The top of a drone's aluminium cargo box is open, 386 mm wide and 340 mm long, with 18 mm flanges turned in along its two 340 mm sides and 14 mm ones, 1.1 mm lower, along its two end walls, and needs a light cover that sheds rain. The rear wall has a 1 mm thick hatch plate on its outside, from 24 mm below the top downward, and water shouldn't run onto it. The fuselage is 22 mm above the box. The cover carries no load, sits in full sun, and 200 are needed a year.

A shallow tray in one skin is what thermoforming does well, and at this number its simple tool is easier to pay off than an injection mould. ASA keeps its strength and colour in sun.

The wall is 1.5 mm and the crown 10 mm high, so the roof rises 11.5 mm above the box and, while it is cool, 10.5 mm stay free under the fuselage. A 9 mm skirt laps the walls and is bonded on with the flanges. Over the end walls' lower flanges a thicker bead of adhesive must fill the 1.1 mm gap, or rain blown up behind the skirt gets in. Across the width it has under 1 mm of play a side at the top, enough to drop on. Lengthwise its mouth stands 4 mm off each end wall, so drips fall clear of the hatch plate. The skirt leans out by 4 degrees, to release from the tool. Upper edges are rounded, 3 mm inside, so that the sheet isn't drawn thin there.

A flat top doesn't shed rain: water lies on it. In the sun, 40 K warmer than when it was bonded, the ASA also grows about 0.9 mm more than the aluminium over the 350 mm between the side flanges, and a flat top bulges about 11.5 mm, up or down. So the top has a crown 10 mm high, which drains it and makes it bulge upward. It is an arch from side flange to side flange, with a slope 60 mm long down to each end flange. Most water leaves at the sides, and only about an eighth of the crown slopes toward the hatch. Over the flanges the top stays flat for the bond. When hot, the crown is about 15 mm high, and about 5 mm stay free under the fuselage. In the cold the ASA shrinks more than the aluminium and is pulled flatter: 20 K colder than when it was bonded, about 6 mm of the crown are left, where one of 5 mm would be gone.

CAD program (FreeCAD, mm):

```python
"""Box roof."""

import math
import FreeCAD as App
import Part
from FreeCAD import Vector

BOX_W = 386
BOX_D = 340
ROOF_T, ROOF_SKIRT = 1.5, 9
CROWN_W, CROWN_L, CROWN_H = 350, 312, 10            # it fills the opening between the box's flanges, which bear on a flat rim
CROWN_END = 60                      # length of the slope at each end


def tan(degrees):
    return math.tan(math.radians(degrees))


def rounded_rectangle(width, depth, radius, z):
    """A wire centred on the z axis, at height z."""
    x, y = width / 2 - radius, depth / 2 - radius               # centres of the corners
    r, d = radius, radius * math.sqrt(0.5)
    return Part.Wire([
        Part.LineSegment(Vector(-x, -y - r, z), Vector(x, -y - r, z)).toShape(),
        Part.Arc(Vector(x, -y - r, z), Vector(x + d, -y - d, z), Vector(x + r, -y, z)).toShape(),
        Part.LineSegment(Vector(x + r, -y, z), Vector(x + r, y, z)).toShape(),
        Part.Arc(Vector(x + r, y, z), Vector(x + d, y + d, z), Vector(x, y + r, z)).toShape(),
        Part.LineSegment(Vector(x, y + r, z), Vector(-x, y + r, z)).toShape(),
        Part.Arc(Vector(-x, y + r, z), Vector(-x - d, y + d, z), Vector(-x - r, y, z)).toShape(),
        Part.LineSegment(Vector(-x - r, y, z), Vector(-x - r, -y, z)).toShape(),
        Part.Arc(Vector(-x - r, -y, z), Vector(-x - d, -y - d, z), Vector(-x, -y - r, z)).toShape(),
    ])


def roof_crown():
    """An arch across the box, with a slope at each end. It sheds rain, and bulges upward in the sun; z = 0 is its foot."""
    w, end = CROWN_W / 2, CROWN_L / 2
    left, top, right = Vector(-w, -CROWN_L, 0), Vector(0, -CROWN_L, CROWN_H), Vector(w, -CROWN_L, 0)
    profile = Part.Wire([Part.Arc(left, top, right).toShape(), Part.LineSegment(right, left).toShape()])
    arch = Part.Face(profile).extrude(Vector(0, 2 * CROWN_L, 0))
    # the end slopes, drawn on until they meet above the arch
    slopes = Part.makePolygon([
        Vector(-CROWN_W, -end, 0),
        Vector(-CROWN_W, end, 0),
        Vector(-CROWN_W, 0, CROWN_H * end / CROWN_END),
        Vector(-CROWN_W, -end, 0),
    ])
    return arch.common(Part.Face(slopes).extrude(Vector(2 * CROWN_W, 0, 0)))


def roof_body(grow, skirt=ROOF_SKIRT):
    """The room under the roof, or grown by its wall the outside; z = 0 is the box's top."""
    flare = grow + (skirt - ROOF_SKIRT) * tan(4)
    width, depth, radius = BOX_W + 2.6 + 2 * flare, BOX_D + 8 + 2 * flare, 4.5 + flare
    inset = (skirt + grow) * tan(4)
    body = Part.makeLoft([
        rounded_rectangle(width, depth, radius, -skirt),
        rounded_rectangle(width - 2 * inset, depth - 2 * inset, radius - inset, grow),
    ], True, True)
    top_edges = [e for e in body.Edges if e.CenterOfMass.z > grow - 0.01]
    body = body.makeFillet(3 + grow, top_edges)
    crown = roof_crown().translated(Vector(0, 0, grow))
    return body.fuse(crown).removeSplitter()


def make_box_roof():
    return roof_body(ROOF_T).cut(roof_body(0))


result = make_box_roof()
Part.show(result)
```
